A vacuum yoke holds glass by suction cups. Two horizontal bars, one high and one low, each carry a pair of cups on sliding holders.

Distances are from the bar's middle:

- A socket 67 mm wide is welded to the middle of the bar's rear face.
- The holders' sleeves are 52.4 mm square inside and 70 mm long.
- Each holder is locked by a 10 mm pin from front to back, at 95, 300 or 405 on either side.
- Holders must not slide off by accident, but must come off for service.
- The machine passes a 1,100 mm opening, so stay under 1,050 mm overall.
- Worst load: one cup carrying 200 kg at 405, with the pane upright or flat.

Handled daily, outdoors. 120 a year.

Square tube stops the holders from turning and is simply sawn to length. At 50.8 mm outside it slides in the 52.4 mm sleeves with 1.6 mm of play.

A cup at 405 mm stands 372 mm from the socket's edge. With 200 kg that gives 730 N m, and a 3 mm wall in S355 sees about 90 MPa. The 10.2 mm pin holes run front to back. Under an upright pane they lie at the tube's neutral height and cost little. Under a flat pane the section at the 95 mm hole sees a similar 91 MPa.

The bar is 940 mm long. A holder locked at 405 ends at 440, which leaves room for a 6.6 mm hole in the top wall at 458. A screw there keeps the holder on, and comes out for service.

The model, in FreeCAD:

```python
"""Crossbar, drawn along z from its middle: on the machine +y is up and +x is the front."""

import FreeCAD as App
import Part
from FreeCAD import Vector

RIGHT = Vector(1, 0, 0)
BACK = Vector(0, -1, 0)
UP = Vector(0, 0, 1)
SIDES = (-1, 1)
T3 = 3.04
BAR_TUBE = (50.8, 50.8, 3, 6)
BAR_LENGTH = 940
BAR_HOLES = (95, 300, 405)
LOCK_HOLE = 10.2


def centred(w, h, radius):
    x, y = w / 2 - radius, h / 2 - radius
    corners = [(x, y), (-x, y), (-x, -y), (x, -y)]
    arcs = [
        Part.makeCircle(radius, Vector(cx, cy, 0), UP, 90 * k, 90 * (k + 1))
        for k, (cx, cy) in enumerate(corners)
    ]
    edges = []
    for arc, following in zip(arcs, arcs[1:] + arcs[:1]):
        edges.append(arc)
        edges.append(Part.makeLine(arc.Vertexes[-1].Point, following.Vertexes[0].Point))
    return Part.Face(Part.Wire(edges))


def hollow(w, h, wall, radius):
    """The section of a box tube."""
    return centred(w, h, radius).cut(centred(w - 2 * wall, h - 2 * wall, radius - wall)).Faces[0]


def along_z(sketch, z0, z1):
    return sketch.translated(UP * z0).extrude(UP * (z1 - z0))


def drill(d, start, way, depth):
    return Part.makeCylinder(d / 2, depth, start, way)


BAR_STOP = BAR_LENGTH / 2 - 12


def make_crossbar():
    half = BAR_TUBE[0] / 2
    part = along_z(hollow(*BAR_TUBE), -BAR_LENGTH / 2, BAR_LENGTH / 2)
    for s in SIDES:
        for z in BAR_HOLES:
            part = part.cut(drill(LOCK_HOLE, Vector(-half, 0, s * z), RIGHT, 2 * half))
        part = part.cut(drill(6.6, Vector(0, half, s * BAR_STOP), BACK, T3))
    return part


result = make_crossbar()
Part.show(result)
```
